A thin clear canopy on a small electric glider needs an inner frame that stiffens its edge, hides the motor bay ahead of x 156 and carries two latch tongues. Measured in mm, x aft from the spinner's tip and z from the floor, it sits on a sill through (80, 97), (125, 80), (219, 80), (308, 88) and (375, 148), inside a glazing 1.2 thick whose outer half width there is about 38, 48 and 49 at the middle points; the tongues' feet, 10 × 3, stand at x 240, 39.5 each side of centre, up to z 86, and each is pulled with 10 N. A battery plug, 16 long and 8 wide, stands at x 264, 29 off centre, with leads above it that must stay clear; 2,000 frames are made a year, and every gram counts.

Light weight and a broad glue face point to bead foam, steam moulded to the glazing's inner shape with 0.2 mm left for glue.

Behind x 160 the frame is only a rim, about 9 mm high along the sides. Its opening is about 35 mm to each side at the battery plug, which clears the plug by over 1 mm. At the latches the rim is some 14 mm wide, so foam stands on both sides of each tongue's pocket. The foot's sides give about 130 mm² of glue, and 10 N loads them with under 0.1 MPa.

Ahead of x 156 the foam closes over as a cowl. It is hollowed from below between x 104 and 151, to a wall just under 5 mm, to save mass. All pockets open downward, so the mould needs no slides.

CAD program (CadQuery, mm):

```python
"""Canopy frame."""

import math
import cadquery as cq

FUSELAGE = [
    (48, 28, 26, 82, 54, 2, 2), (75, 35, 19, 95, 56, 2, 2.1), (120, 41, 12, 109, 60, 2, 2.2), (180, 46, 6, 124, 65, 2, 2.3),
    (250, 50, 2, 140, 70, 2, 2.4), (310, 50, 1.4, 148, 73, 2, 2.4), (380, 48, 4, 148, 74, 2.1, 2.4), (450, 46, 8, 141, 73, 2.2, 2.3),
    (530, 43, 10, 130, 70, 2.3, 2.3), (610, 38, 10, 119, 66, 2.3, 2.3), (700, 32, 10, 108, 60, 2.4, 2.4), (850, 25, 9, 93, 51, 2.6, 2.6),
    (1000, 20, 6, 79, 45, 3.2, 3), (1100, 17, 3, 71, 40, 3.2, 3), (1150, 14, 1, 67, 37, 3.2, 3), (1197.5, 8, 0, 64, 35, 3.2, 3)]
SILL = [(70, 104), (80, 97), (88, 92), (105, 85), (125, 80), (167, 78), (219, 80), (274, 83), (308, 88), (324, 98), (336, 110), (362, 138), (376, 149), (392, 158)]
GLAZING_T = 1.2
COWL_X, COWL_WALL, COWL_ROOM_X = 156, 5, 104  # the cowl is hollow underneath from this x on
FRAME_TOP = [(COWL_X + 3, 89), (219, 89), (274, 92), (300, 96), (316, 104), (328, 116), (352, 143), (364, 160)]
HATCH = [(COWL_X + 3, 23), (230, 32.5), (290, 35), (325, 27), (342, 0)]  # half of the frame's opening, in plan
LATCH_X, LATCH_Y, LATCH_Z, LATCH_T = 240, 39.5, 78, 3
TONGUE_W = 10
TONGUE_H = 8


def between(rows, at):
    """The row at a station, on curves that pass through the given rows and never overshoot them."""
    k = max(i for i in range(len(rows) - 1) if i == 0 or rows[i][0] <= at)

    def slope(i):
        rates = [[(b - a) / (rows[j + 1][0] - rows[j][0]) for a, b in zip(rows[j], rows[j + 1])] for j in (max(i - 1, 0), min(i, len(rows) - 2))]
        return [2 * p * q / (p + q) if p * q > 0 else 0 for p, q in zip(*rates)]

    h = rows[k + 1][0] - rows[k][0]
    t = (at - rows[k][0]) / h
    return [(1 + 2 * t) * (1 - t) ** 2 * a + t * (1 - t) ** 2 * h * p + t * t * (3 - 2 * t) * b + t * t * (t - 1) * h * q
            for a, b, p, q in zip(rows[k], rows[k + 1], slope(k), slope(k + 1))]


def oval(x, half, low, high, mid, above, below):
    """A section across X; a fullness of 2 is an ellipse, 4 nearly square."""
    points = []
    for turn in (math.pi * (1 + i / 12) for i in range(24)):
        c, s = math.cos(turn), math.sin(turn)
        height, full = (high - mid, above) if s > 0 else (mid - low, below)
        r = (abs(c) ** full + abs(s) ** full) ** (-1 / full)
        points.append(cq.Vector(x, half * r * c, mid + height * r * s))
    return cq.Wire.assembleEdges([cq.Edge.makeSpline(points, periodic=True, parameters=list(range(25)))])


def hull(wall, start, end):
    """What lies one wall inside the fuselage's skin."""
    count = round((end - start) / 30)
    rows = [between(FUSELAGE, start + (end - start) * k / count) for k in range(count + 1)]
    sections = [oval(x, half - wall, belly + wall, back - wall, *rest) for x, half, belly, back, *rest in rows]
    return cq.Workplane(obj=cq.Solid.makeLoft(sections))


def over(line, z):
    """All that lies between a smooth line of the side view and the height z."""
    return (
        cq.Workplane("XZ")
        .spline(line)
        .lineTo(line[-1][0], z)
        .lineTo(line[0][0], z)
        .close()
        .extrude(80, both=True)
    )


def tongue_pockets():
    return (
        cq.Workplane("XY", origin=(LATCH_X, 0, LATCH_Z - 2))
        .pushPoints([(0, LATCH_Y), (0, -LATCH_Y)])
        .box(TONGUE_W, LATCH_T, TONGUE_H + 2, centered=(True, True, False))
    )


def cowl_room():
    room = cq.Workplane("XY", origin=(COWL_ROOM_X, 0, 70)).box(
        COWL_X - COWL_WALL - COWL_ROOM_X, 120, 130, centered=(False, True, False)
    )
    return hull(GLAZING_T + COWL_WALL, COWL_ROOM_X - 30, COWL_X + 30).intersect(room)


cabin = (
    cq.Workplane("XZ")
    .spline(FRAME_TOP)
    .lineTo(COWL_X - 3, FRAME_TOP[-1][1])
    .close()
    .extrude(80, both=True)
)

rim = [(x + 1, y) for x, y in HATCH] + [(x + 1, -y) for x, y in HATCH[-2::-1]]
opening = cq.Workplane("XY", origin=(0, 0, 60)).spline(rim).close().extrude(120)

frame = (
    hull(GLAZING_T + 0.2, 56, 404)
    .intersect(over(SILL, 200))
    .cut(cabin)
    .cut(opening)
    .cut(tongue_pockets())
    .cut(cowl_room())
)

result = frame
```
